Rear cover over a servo motor's encoder; splash and dust outside, IP55. Datum: the bracket's rear face on the motor axis, X to the lead side. 50,000 a year.

- Bracket 40 square, its corners at 135 and 315 degrees cut back to 19.2 from the axis. Its gasket needs a 1.5 gap, and has a lip, 37.8 square with the same two corners cut back to 18.1, and 3 high, that stands inside the cover's wall. Tie-screw heads, 3 high, stand at (15.9, 15.9) and opposite.
- Posts 5.6 wide and 8 high at (10, 16.2) and (-10, -16.2), each with a 5 mm brass sleeve up to 38 and an M3 screw. A sealing washer and head add 3. The first post has a tab, 1.5 thick and 7 high, that reaches 5 from the post's axis toward -X; the cover must fit one way.
- Inside: board 36 square, from 29.2 to 30.8, its corners at 135 and 315 degrees cut back to 17.2 from the axis, and notched to a radius of 4.4 round each post's axis. Under it a round carrier, 29.8 across, with two columns out to Y ±18.1. Wires up to 36.5.
- Cable outlet on the X side, centred at Y 3, height 34, on a flat 24.2 x 12.6 at X 20.6. Screws for plastic, 2.2, at ±9.2, with 3.8 locating studs. A plug 11.3 x 3.3 passes through. The cable's ferrule, a hexagon 9 across flats, must bear on the flat.
- A 3 mm hex key runs past, 23 from the axis, at 135 and 315 degrees.
- Room: 46 square, up to 54.5.

One moulding in flame-retardant PBT with 30% glass does all of this: stiff, and with every hole formed in the tool. It parts at the mouth. A slide forms the outlet's flat, window and screw holes.

The mouth is 41.5 square and the sides taper by 1 degree over 39.5 mm. The wall is 1.8. Flutes in two corners let the hex key pass.

Each screw has a tube along the wall that takes its brass sleeve, so the screw clamps metal and the plastic cannot creep under it. The sleeve is bonded in, as water could pass through the 0.05 of play round it. The tubes start 2 mm inside the mouth and so pass above the tie screws' heads. Notches 3 deep sink washer and head flush. A slot for the tab in one tube sets the direction.

The window is 12.4 x 7, enough for the plug and too low for the ferrule, which bears on the flat above and below it. The outlet's screws would find only a 1.8 wall, so two inner ribs back them and give 5.9 mm of pilot hole below the studs' recesses. Shallow recesses beside the window take the outlet's studs.

The part in CadQuery (millimetres):

```python
"""Encoder cover. Z = 0 is its mouth, 1.5 above the bracket's rear face; BRACKET_END, COVER_Z, COVER_END and ENCODER_OUTLET_Z count from the motor's mounting face."""

import cadquery as cq
from math import radians, sqrt, tan

MOULD_DRAFT = 1
CORE_DRAFT = 0.5
FLANGE_T = 5
FRAME_L = 46.5
RELIEF_ANGLE = 150
FRAME_END = FLANGE_T + FRAME_L
BRACKET_T = 4
BRACKET_END = FRAME_END + BRACKET_T
TAB_L, TAB_T, TAB_H, TAB_PLAY = 5, 1.5, 7, 0.2  # on one post: turned round, the cover stops 3.5 short
GASKET_GAP = 1.5
COVER_Z, COVER_END, COVER_W, COVER_ROOT, COVER_CORNER_R, COVER_EDGE_R = BRACKET_END + GASKET_GAP, 96.5, 41.5, 20.1, 2, 0.6
COVER_L = COVER_END - COVER_Z
COVER_SCREWS = [(10, 16.2), (-10, -16.2)]
NOTCH_W, NOTCH_DEPTH, NOTCH_DRAFT = 6.6, 3, 17
COVER_WALL, TUBE_D, TUBE_Z, TUBE_BORE = 1.8, 7.4, 2, 5.05
ENCODER_OUTLET_Y, ENCODER_OUTLET_Z, PAD_X, PAD_INSET = 3, 89.5, 20.6, 0.5
CAP_W = 25.2
CAP_L = 13.6
CAP_R = 1.2
PAD_SIZE = (CAP_W - 2 * PAD_INSET, CAP_L - 2 * PAD_INSET)
PLUG_WINDOW = (12.4, 7)
CAP_STOP_D = 3.8
CAP_STOP_SUNK = 0.5
CAP_SCREW_X = 9.2
CAP_RIB_W, CAP_RIB_X, CAP_PILOT_D, CAP_PILOT_L = 4.4, 12.4, 1.8, 6.4
FERRULE_PLAY = 0.1


def lean(height, angle):
    """How far a drafted wall moves over its height."""
    return height * tan(radians(angle))


def body_section(width, root, corner):
    """The square with a flute in each of the two corners where the hex key passes."""
    half = width / 2
    r = root / sqrt(2)
    e = r - lean(half - r, RELIEF_ANGLE / 2 - 45)
    points = [(half, half), (-e, half), (-r, r), (-half, e), (-half, -half), (e, -half), (r, -r), (half, -e)]
    return cq.Sketch().polygon(points + points[:1]).vertices().fillet(corner)


def cover_tab(play=0):
    """The outline of the tab on the first post, or with play that of its slot in the cover."""
    x, y = COVER_SCREWS[0]
    return cq.Workplane().pushPoints([(x - TAB_L / 2, y)]).slot2D(TAB_L + 2 * play, TAB_T + 2 * play)


COVER_PAD = cq.Plane(origin=(PAD_X, ENCODER_OUTLET_Y, ENCODER_OUTLET_Z - COVER_Z), xDir=(0, 1, 0), normal=(1, 0, 0))


def cover_section(z, wall=0):
    """The cover's outline at z from its mouth, or that of a face so far inside its wall."""
    inset = wall + lean(z, MOULD_DRAFT)
    section = body_section(COVER_W - 2 * inset, COVER_ROOT - inset, COVER_CORNER_R - wall / 2)
    return section.moved(cq.Location((0, 0, z)))


def screw_slots(z, width):
    """A slot at height z from each screw outwards through the wall."""
    length = COVER_SCREWS[0][1] + width
    return (
        cq.Workplane(origin=(0, 0, z))
        .pushPoints([(x, 1.5 * y) for x, y in COVER_SCREWS])
        .slot2D(length, width, 90)
    )


def rounded_rect(width, height):
    return cq.Sketch().rect(width, height).vertices().fillet(CAP_R)


ceiling = COVER_L - COVER_WALL
cover = (
    cq.Workplane()
    .placeSketch(cover_section(0), cover_section(COVER_L))
    .loft(ruled=True)
    .faces(">Z").edges().fillet(COVER_EDGE_R)
)

# the room inside, with a tube along the wall for each screw
room = (
    cq.Workplane()
    .placeSketch(cover_section(0, COVER_WALL), cover_section(ceiling, COVER_WALL))
    .loft(ruled=True)
    .faces(">Z").edges().fillet(COVER_EDGE_R)
)
room = room.cut(
    screw_slots(ceiling, TUBE_D + 2 * lean(ceiling, CORE_DRAFT)).extrude(TUBE_Z - ceiling, taper=CORE_DRAFT)
)
# the wall follows the notches
room = room.cut(
    screw_slots(ceiling, NOTCH_W + 2 * COVER_WALL + 0.4).extrude(-NOTCH_DEPTH, taper=NOTCH_DRAFT)
)
# ribs for the outlet's screws
rib_foot = ENCODER_OUTLET_Z - CAP_RIB_W / 2 - COVER_Z
ribs = (
    cq.Workplane(origin=(0, 0, ceiling))
    .pushPoints([(CAP_RIB_X + COVER_W / 2, ENCODER_OUTLET_Y + y) for y in (-CAP_SCREW_X, CAP_SCREW_X)])
    .placeSketch(rounded_rect(COVER_W, CAP_RIB_W + 2 * lean(ceiling - rib_foot, CORE_DRAFT)))
    .extrude(rib_foot - ceiling, taper=CORE_DRAFT)
)
cover = cover.cut(room.cut(ribs))

# bores for the brass sleeves and the bracket's posts, and a slot for its tab
bores = (
    cq.Workplane()
    .pushPoints(COVER_SCREWS)
    .circle(TUBE_BORE / 2 + lean(COVER_L - NOTCH_DEPTH, CORE_DRAFT))
    .extrude(COVER_L, taper=CORE_DRAFT)
)
cover = cover.cut(bores)
cover = cover.cut(cover_tab(TAB_PLAY).extrude(TAB_H - GASKET_GAP + 2 * TAB_PLAY, taper=CORE_DRAFT))

# notches for the screws' heads
cover = cover.cut(
    screw_slots(COVER_L, NOTCH_W + 2 * lean(NOTCH_DEPTH, NOTCH_DRAFT)).extrude(-NOTCH_DEPTH, taper=NOTCH_DRAFT)
)

# the outlet's pad, with a window that passes the board's plug
cover = cover.union(
    cq.Workplane(COVER_PAD).placeSketch(rounded_rect(*PAD_SIZE)).extrude(-COVER_WALL * 2 / 3)
)
cover = cover.cut(
    cq.Workplane(COVER_PAD).placeSketch(rounded_rect(*PLUG_WINDOW)).extrude(-2 * COVER_WALL, taper=CORE_DRAFT)
)
for d, depth in ((CAP_STOP_D + FERRULE_PLAY, CAP_STOP_SUNK), (CAP_PILOT_D, CAP_PILOT_L)):
    cover = cover.cut(
        cq.Workplane(COVER_PAD)
        .pushPoints([(-CAP_SCREW_X, 0), (CAP_SCREW_X, 0)])
        .circle(d / 2)
        .extrude(-depth, taper=CORE_DRAFT)
    )

result = cover
```
